The last pinion in our miniature servo has the most heavily loaded teeth in the train. Datum: its lower end, z up, in mm.

It turns freely on a fixed stainless pin, 0.8 across. From z 0 to 1 it sits in a plastic wheel and must take that wheel's torque, 13.4 N mm at stall. The output wheel has 30 teeth of module 0.2 and 25°, shifted in by 0.35 module. Its centre is 3.92 away and its face runs from z 1.2 to 3.4. The mesh must reduce by 3.33:1. The case's ceiling is at z 3.5; below z 0 another gear's pinion rubs lightly on the end.

Output speed is about 110 rpm. Grease is present, water is kept out. Quantity: 50,000 a year.

Thirty teeth and 3.33:1 give nine teeth here. At stall they carry 13.4 / 0.9 = 14.9 N on 2.2 mm of face, an estimated 65 MPa. That is about where acetal yields, and far below the limit of drawn brass.

Brass C360 comes as pinion wire with its teeth already drawn, so the part is sawn to length, turned in one chucking, reamed and tumbled. Teeth are shifted out by 0.35 module to thicken their roots.

The part is 3.4 mm long, 0.1 under the ceiling. Over the first millimetre the teeth are turned down to 1.9 mm. What remains of them keys the plastic wheel, and the full teeth above form a shoulder that it seats against. The stub's end is chamfered for pressing in.

The 0.82 mm bore runs on the pin and leaves 0.31 mm of brass under the roots.

The part in CadQuery (millimetres):

```python
"""Third pinion."""

import math
import cadquery as cq

EDGE_BREAK = 0.1
GEAR_FIT = 0.02
LEAD_IN = 0.3
MESHES = [(0.15, 10, 42, 20, 0.4), (0.15, 10, 42, 20, 0.4), (0.15, 11, 41, 20, 0.4), (0.2, 9, 30, 25, 0.35)]
PINION_ADDENDUM = 0.95
ROOT_ROUND = 0.45
GEAR_3 = (12.05, 13.05, 15.45)
STUB_D = 1.9  # over the third pinion's teeth, where they are turned down to key it in its wheel
PIN_D = 0.8


def polar(radius, degrees):
    return radius * math.cos(math.radians(degrees)), radius * math.sin(math.radians(degrees))


def gear_outline(module, teeth, angle, shift, addendum, phase=0.0):
    """Involute teeth with round roots; phase is the angle of the first tooth's middle."""
    alpha = math.radians(angle)
    pitch = module * teeth / 2
    base, root, tip = pitch * math.cos(alpha), pitch - module * (1.25 - shift), pitch + module * (addendum + shift)
    foot = max(base, root + ROOT_ROUND * module)

    def half_tooth(radius):
        roll = math.acos(min(base / radius, 1))
        return math.degrees((math.pi / 2 + 2 * shift * math.tan(alpha)) / teeth + math.tan(alpha) - alpha - math.tan(roll) + roll)

    flank = (foot + tip) / 2
    step = 360 / teeth
    outline = cq.Workplane("XY").moveTo(*polar(foot, phase - half_tooth(foot)))
    for k in range(teeth):
        middle = phase + k * step
        outline = (
            outline
            .threePointArc(polar(flank, middle - half_tooth(flank)), polar(tip, middle - half_tooth(tip)))
            .threePointArc(polar(tip, middle), polar(tip, middle + half_tooth(tip)))
            .threePointArc(polar(flank, middle + half_tooth(flank)), polar(foot, middle + half_tooth(foot)))
            .threePointArc(polar(root, middle + step / 2), polar(foot, middle + step - half_tooth(foot)))
        )
    return outline.close()


def pinion_outline(mesh):
    """With nine teeth, a tooth faces +x and a gap faces -x, towards the output wheel."""
    module, teeth, _, angle, shift = MESHES[mesh]
    return gear_outline(module, teeth, angle, shift, PINION_ADDENDUM, phase=0 if teeth % 2 else 180 / teeth)


def make_third_pinion():
    """The most loaded teeth, of brass pinion wire. The stub is pressed into the third gear up to its shoulder"""
    under, face, top = GEAR_3
    # the turned shape: the stub with its lead-in, then a disc well clear of the teeth
    turned = (
        cq.Workplane("XY")
        .circle(STUB_D / 2)
        .extrude(face - under)
        .faces("<Z")
        .chamfer(LEAD_IN / 2)
        .union(cq.Workplane("XY", origin=(0, 0, face - under)).circle(STUB_D).extrude(top - face))
    )
    return (
        pinion_outline(3)
        .extrude(top - under)
        .intersect(turned)
        .faces("<Z")
        .workplane(origin=(0, 0, 0))
        .cskHole(PIN_D + GEAR_FIT, PIN_D + 2 * EDGE_BREAK, 90)
    )


result = make_third_pinion()
```
